Where a drone's leg meets its skid we need a joint, four to an aircraft, 600 a year. Both are aluminium tubes of 15.875 mm outside diameter. The skid runs through along y, with its axis at z = 0. The leg comes down along z, ends at z = 17 and has a 3.1 mm cross hole along x, 11 mm from its end.

A hard landing sends about 550 N up each leg. With the drone still moving forward, the ground also drags the skid along y with perhaps 250 N, and the skid must not slip or turn. Do not drill it: it is a thin tube, 1 mm in the wall, and is replaced when worn.

The ground is 12 mm below the skid's axis; stay above it. Expect wet grass and grit. A depot fitter must be able to change a skid with hand tools.

The skid may not be drilled, so it has to be clamped. The leg has a cross hole, so a bolt can hold it positively. One slit block does both.

It is milled from 6061-T6, 22 mm square in plan and 39 mm tall above the skid's axis, rounded below to R11, which keeps it 1 mm off the ground. A 1.2 mm slit runs up from the skid's bore through the leg's socket.

The two bores differ on purpose. The skid's is 15.9 mm and the leg's 16.2 mm, so the slit closes on the skid before the leg can stop it. Two M3 bolts cross the slit. The lower, at z = 12.5, passes between skid and leg and does most of the clamping. The upper, at z = 28, goes through the leg's hole. The leg sits 22 mm deep, with 2.9 mm of wall beside it.

CAD program (FreeCAD, mm):

```python
"""Tee. The skid runs along y, the leg along z; two bolts across the slit clamp both."""

import math

import FreeCAD as App
import Part
from FreeCAD import Vector

M3_CLEAR = 3.4
LEG_BOLT = 11  # from the leg's lower end to its cross hole
TEE_W, TEE_H, TEE_SOCKET, TEE_CLAMP, TEE_SLIT = 22, 39, 17, 12.5, 1.2
TEE_SKID_BORE, TEE_LEG_BORE = 15.9, 16.2  # the slit shuts on the skid first, then on the cross-bolted leg


def tee_outline():
    r, fillet = TEE_W / 2, 1.5
    y = -TEE_W / 2
    x, z = r - fillet, TEE_H - fillet  # centre of the corner rounding
    d = fillet * math.sqrt(0.5)
    edges = [
        Part.Arc(Vector(-r, y, 0), Vector(0, y, -r), Vector(r, y, 0)),
        Part.LineSegment(Vector(r, y, 0), Vector(r, y, z)),
        Part.Arc(Vector(r, y, z), Vector(x + d, y, z + d), Vector(x, y, TEE_H)),
        Part.LineSegment(Vector(x, y, TEE_H), Vector(-x, y, TEE_H)),
        Part.Arc(Vector(-x, y, TEE_H), Vector(-x - d, y, z + d), Vector(-r, y, z)),
        Part.LineSegment(Vector(-r, y, z), Vector(-r, y, 0)),
    ]
    return Part.Face(Part.Wire([e.toShape() for e in edges]))


tee = tee_outline().extrude(Vector(0, TEE_W, 0))
tee = tee.cut(Part.makeCylinder(TEE_SKID_BORE / 2, TEE_W, Vector(0, -TEE_W / 2, 0), Vector(0, 1, 0)))
tee = tee.cut(Part.makeCylinder(TEE_LEG_BORE / 2, TEE_H, Vector(0, 0, TEE_SOCKET)))
tee = tee.cut(Part.makeBox(TEE_SLIT, TEE_W, TEE_H, Vector(-TEE_SLIT / 2, -TEE_W / 2, 0)))
for z in (TEE_CLAMP, TEE_SOCKET + LEG_BOLT):
    tee = tee.cut(Part.makeCylinder(M3_CLEAR / 2, TEE_W, Vector(-TEE_W / 2, 0, z), Vector(1, 0, 0)))

result = tee.removeSplitter()
Part.show(result)
```
